- Joins the end of one 32 mm tube at right angles to the middle of another, in the floor of a seabed frame.
- Datum: the point where the two tube axes cross.
- The through tube runs on both ways, and is free for 30 mm on each side of the datum. It has a 2.3 mm pilot hole on top at the datum, and a 6 mm air hole facing the branch.
- The branch tube ends 18 mm from the datum and has a 2.3 mm pilot hole on top at 40 mm.
- Another part starts 57 mm along the branch.
- Load: 450 N downward from the branch tube, in a deck knock.
- Sea water to 610 bar; air must pass from the branch into the through tube.
- Eighteen a year, with no money for a mould.

Eighteen a year can't pay for a mould, so this is printed in PA12 powder, which also stands sea water. Both bores are 32.3 mm, which leaves 0.15 mm all round for epoxy, and each mouth widens by 1 mm all round so that the tube enters without scraping the glue off.

The sleeve on the through tube is 52 mm long and 37.6 mm across. The branch ends at 56 mm, 1 mm short of its neighbour, and holds 38 mm of tube. Pushed down by 450 N, the tube bears on its socket with 450 / (32 × 38) ≈ 0.4 MPa on average.

A 12 mm passage joins the two bores and leaves the through tube's air hole open. Two flat spots on top, each with a 2.3 mm hole, stand over the tubes' pilot holes. Small tapping screws there pin the joint.

CAD program (FreeCAD, mm):

```python
"""Tee."""

import FreeCAD as App
import Part
from FreeCAD import Vector

EAST = Vector(1, 0, 0)
BACK = Vector(0, 1, 0)
UP = Vector(0, 0, 1)
BOTH = (-1, 1)

FITTING_D, SOCKET_D = 37, 32.3
FLOOD_D = 12
SPOT_FACE_D, SPOT_FACE_R, PILOT_D = 6.5, 18, 2.3
TEE_LENGTH, TEE_BRANCH, TEE_FLOOR, TEE_SCREW = 52, 56, 18, 40
TEE_SCREWS = [(Vector(0, 0, 0), UP), (Vector(0, TEE_SCREW, 0), UP)]


def sleeve(at, way, length, d=FITTING_D):
    return Part.makeCylinder(d / 2, length, at, way)


def lead_in(way, mouth):
    """The 1 mm lead-in of a tube socket that opens at mouth along the way."""
    r = SOCKET_D / 2
    return Part.makeCone(r, r + 1, 1, way * (mouth - 1), way)


def spot_faces(screws, hole=PILOT_D, face=SPOT_FACE_D):
    tools = []
    for at, out in screws:
        seat = at + out * SPOT_FACE_R
        tools.append(Part.makeCylinder(face / 2, 2, seat, out))
        tools.append(Part.makeCylinder(hole / 2, 4, seat, out * -1))
    return tools


rail_start = EAST * (-TEE_LENGTH / 2)

piece = sleeve(rail_start, EAST, TEE_LENGTH, FITTING_D + 0.6)
piece = piece.fuse(sleeve(Vector(0, 0, 0), BACK, TEE_BRANCH)).removeSplitter()

# Rail bore, open at both ends
piece = piece.cut(sleeve(rail_start, EAST, TEE_LENGTH, SOCKET_D))
for sign in BOTH:
    piece = piece.cut(lead_in(EAST * sign, TEE_LENGTH / 2))

# Branch socket, with the flood hole through its floor
piece = piece.cut(sleeve(BACK * TEE_FLOOR, BACK, TEE_BRANCH - TEE_FLOOR, SOCKET_D))
piece = piece.cut(lead_in(BACK, TEE_BRANCH))
piece = piece.cut(sleeve(Vector(0, 0, 0), BACK, TEE_FLOOR, FLOOD_D))

for tool in spot_faces(TEE_SCREWS):
    piece = piece.cut(tool)

result = piece.removeSplitter()
Part.show(result)
```
